Background: a charging socket passes through the wall of a robot's round acrylic tube, and its nuts need something flat to bear on inside. Two a year.

- Tube: 100 mm bore. The socket stands radially in it, in a hole of 8.2 mm with two flats 7.1 mm apart.
- Socket: M8x1 thread with two flats 7 mm apart, measured round the tube. The flats run the whole length below its flange.
- Nuts: 13 mm across flats. They bear on a plane 48 mm from the tube's axis.
- Staff screw a 10.5 mm cap on and off with their fingers. That torque must not be left to the acrylic hole alone.
- Dry inside, at room temperature.

The part turns a curved wall into a flat seat and shares the cap's torque with the tube. One face is a 50 mm radius and the other is flat, which nylon powder printing gives without a fixture.

It is 2 mm thick at the middle. I make it 20 mm long round the tube and 16 mm along it, so the nut's 15 mm corners stay on the flat face. At the ends of the long side it thins to about 1 mm. If it tried to turn, two opposite corners would jam against the curving bore, so the curve itself keeps it in place.

The hole is 8.6 mm, which slips over the thread, with two flats 6.8 mm apart. That leaves 0.1 mm on each flat, to be filed off evenly until the socket just slides through. The saddle then holds the socket with next to no play, and takes its share of the cap's torque from the start. Flats 7.3 mm apart would need no filing, but would catch the socket's only after a turn of about 5°. The acrylic hole's flats catch within 2°, so they would take the torque first, and only friction under the nuts would bring the saddle a share. PA12 is softer than the acrylic and spreads the nuts' clamping force over the bore.

CAD program (CadQuery, mm):

```python
"""Socket saddle. Gives the charging socket's nuts a flat face inside the tube, and shares the cap's torque with the tube; z = 0 is that face."""

import cadquery as cq

TUBE_BORE = 100
SOCKET_FLATS = 7
SADDLE, SADDLE_HOLE, SADDLE_FACE = (20, 16), 8.6, TUBE_BORE / 2 - 2  # long round the tube, whose curve keeps it from turning


def socket_hole(d, play, depth):
    """The charging socket's panel cut-out, with its two flats."""
    flats = cq.Workplane("XY").rect(SOCKET_FLATS + play, d + 1).extrude(depth)
    return cq.Workplane("XY").circle(d / 2).extrude(depth).intersect(flats).edges("|Z").fillet(1.5)


tube = cq.Workplane("XZ", origin=(0, 0, -SADDLE_FACE)).circle(TUBE_BORE / 2).extrude(SADDLE[1], both=True)

saddle = (
    cq.Workplane("XY")
    .rect(*SADDLE)
    .extrude(TUBE_BORE / 2)
    .edges("|Z")
    .fillet(4)
    .cut(socket_hole(SADDLE_HOLE, -0.2, TUBE_BORE / 2))  # its flats are filed until the socket just slides through
    .intersect(tube)
)

result = saddle
```
